The left drive wheel of an indoor robot stands in an opening of the chassis plate. What its tyre throws up must not reach the electronics beside it. Measure x outward from the robot's middle, y rearward from the wheel axle and z from the floor, in mm.

- Chassis: top at z 104.8; opening from x 109.5 outward, y −128 to 84. It has M4 threads at x 130 and 190, y −139 and 95.
- A rail fills x 90 to 110 up to z 129.8.
- A steel bracket stands at x 110 to 114.8, up to z 206. An M6 nut sits on its inner face at y 0, z 190.
- Tyre: 150 in diameter, x 172 to 208; it rises 12. A gear case reaches forward to y −124.
- A removable side panel closes the outside. Its inner face is at x 225.5 at chassis level and leans inward 1.5°.
- Only splashes and dust load it. 100 a year.

A splash guard needs little strength, so it is one blank of 0.91 mm 5052 aluminium, laser cut and folded with five bends.

The roof lies at z 208, just above the bracket. From it fold an inner wall and two end walls at y −128 and 84, which clear the gear case in front and the tyre behind. The inner wall passes behind the bracket and stops just above the rail. A slot 13 mm wide, open at the bottom, lets it slide down over the M6 nut.

Each end wall folds outward into a foot with two 4.5 mm holes over the chassis threads, so the screws stay outside the wet space. The outer edges follow the side panel's lean about 0.6 mm away. That side has no wall of its own: with the panel off, the box leaves the wheel's way out open.

The bends stop short of each other, so that they can be folded. This leaves a hole about 3 mm wide at each of the roof's two inner corners, and below each a 0.6 mm slit between inner wall and end wall, which would let splashes through to the electronics. So a 3 mm bead of neutral-cure silicone, which doesn't attack the metal, closes both corners from inside, on degreased metal. Tape on the outside backs the bead and keeps it flush there, as the next parts stand within 1 mm of the inner wall. Once the silicone has cured, the tape comes off and the box is fitted.

CAD program (FreeCAD, mm):

```python
"""Left wheel box."""

import math
import FreeCAD as App
import Part
from FreeCAD import Vector

tan = lambda a: math.tan(math.radians(a))
X, Y, Z = Vector(1, 0, 0), Vector(0, 1, 0), Vector(0, 0, 1)
SIDES = (-1, 1)  # left, right; also front, rear
SLIM = 0.91
HEAVY = 4.76
SHEET_R = 2
CLEAR = {3: 3.4, 4: 4.5, 5: 5.5, 6: 6.6, 8: 9}
WALL = 3
BODY_X = 229
BODY_Z0 = 86
LEAN = 1.5
CHASSIS_Z = 100
CHASSIS_TOP = CHASSIS_Z + HEAVY
RAIL_X = 100
RAIL_W = 20
RAIL_H = 25
RAIL_TOP = CHASSIS_TOP + RAIL_H
BAY_YS = (-128, 84)
BAY_TOP = 208
BAY_FOOT, BAY_SCREW_XS = 16, (130, 190)
BRACKET_X = RAIL_X + RAIL_W / 2
STRUT_Z = 190


def polygon(points):
    """A flat face with these corners."""
    return Part.Face(Part.makePolygon(points + points[:1]))


def flange(root, outward, toward, width, length, t, r, corner=0):
    """A bend and the flat of `length` beyond it. `root` lies on the sheet's face where the bend starts; it runs `outward` and folds `toward`."""
    across = outward.cross(toward)
    half = across * (width / 2)
    section = polygon([root - half, root + half, root + half - toward * t, root - half - toward * t])
    part = section.revolve(root + toward * r, across, 90)
    if length:
        start = root + outward * r + toward * r
        end = start + toward * length
        flat = polygon([start + half, start - half, end - half, end + half]).extrude(outward * t)
        if corner:
            corners = [e for e in flat.Edges
                       if e.Length < t + 0.001 and abs((e.CenterOfMass - end).dot(toward)) < 0.001]
            flat = flat.makeFillet(corner, corners)
        part = part.fuse(flat)
    return part


side_x = lambda z: BODY_X - (z - BODY_Z0) * tan(LEAN)
BAY_SCREWS = [(s * x, y + e * (BAY_FOOT / 2 + 3)) for s in SIDES for x in BAY_SCREW_XS for e, y in zip(SIDES, BAY_YS)]


def make_right_wheel_box():
    """Keeps what the tyre throws out of the electronics; the side panel closes it."""
    (y0, y1), inner, edge = BAY_YS, BRACKET_X - 0.3, lambda z: side_x(z) - WALL - 0.6
    x0, x1, high, low = inner + SHEET_R, edge(BAY_TOP + SLIM), BAY_TOP - SHEET_R, CHASSIS_TOP + SLIM + SHEET_R

    top = Part.makeBox(x1 - x0, y1 - y0 - 2 * SHEET_R, SLIM, Vector(x0, y0 + SHEET_R, BAY_TOP))
    parts = [flange(Vector(x0, (y0 + y1) / 2, BAY_TOP), -X, -Z, y1 - y0 - 2 * SHEET_R - 2, 0, SLIM, SHEET_R)]  # silicone closes the corners where the bends stop short

    wall = Part.makeBox(SLIM, y1 - y0, high - RAIL_TOP - 0.3, Vector(inner - SLIM, y0, RAIL_TOP + 0.3))
    # passes the strut's nut, against the drive bracket
    slot = Part.makeBox(SLIM + 2, 13, STRUT_Z - RAIL_TOP, Vector(inner - SLIM - 1, -13 / 2, RAIL_TOP))
    slot = slot.fuse(Part.makeCylinder(13 / 2, SLIM + 2, Vector(inner - SLIM - 1, 0, STRUT_Z), X))
    parts.append(wall.cut(slot.removeSplitter()))

    for e, y in zip(SIDES, BAY_YS):
        parts.append(flange(Vector((x0 + 1 + x1) / 2, y - e * SHEET_R, BAY_TOP), Y * e, -Z, x1 - x0 - 1, 0, SLIM, SHEET_R))
        end = polygon([
            Vector(BRACKET_X + 0.3, y, low),
            Vector(edge(low), y, low),
            Vector(x1, y, high),
            Vector(BRACKET_X + 0.3, y, high),
        ])
        parts.append(end.extrude(Y * (e * SLIM)))
        parts.append(flange(Vector((BRACKET_X + 0.3 + edge(low)) / 2, y + e * SLIM, low), -Z, Y * e, edge(low) - BRACKET_X - 0.3, BAY_FOOT, SLIM, SHEET_R, corner=3))

    box = top.multiFuse(parts)
    for x, y in BAY_SCREWS:
        if x > 0:
            box = box.cut(Part.makeCylinder(CLEAR[4] / 2, SLIM + 2, Vector(x, y, CHASSIS_TOP - 1)))
    return box.removeSplitter()


result = make_right_wheel_box().mirror(Vector(0, 0, 0), X)
Part.show(result)
```
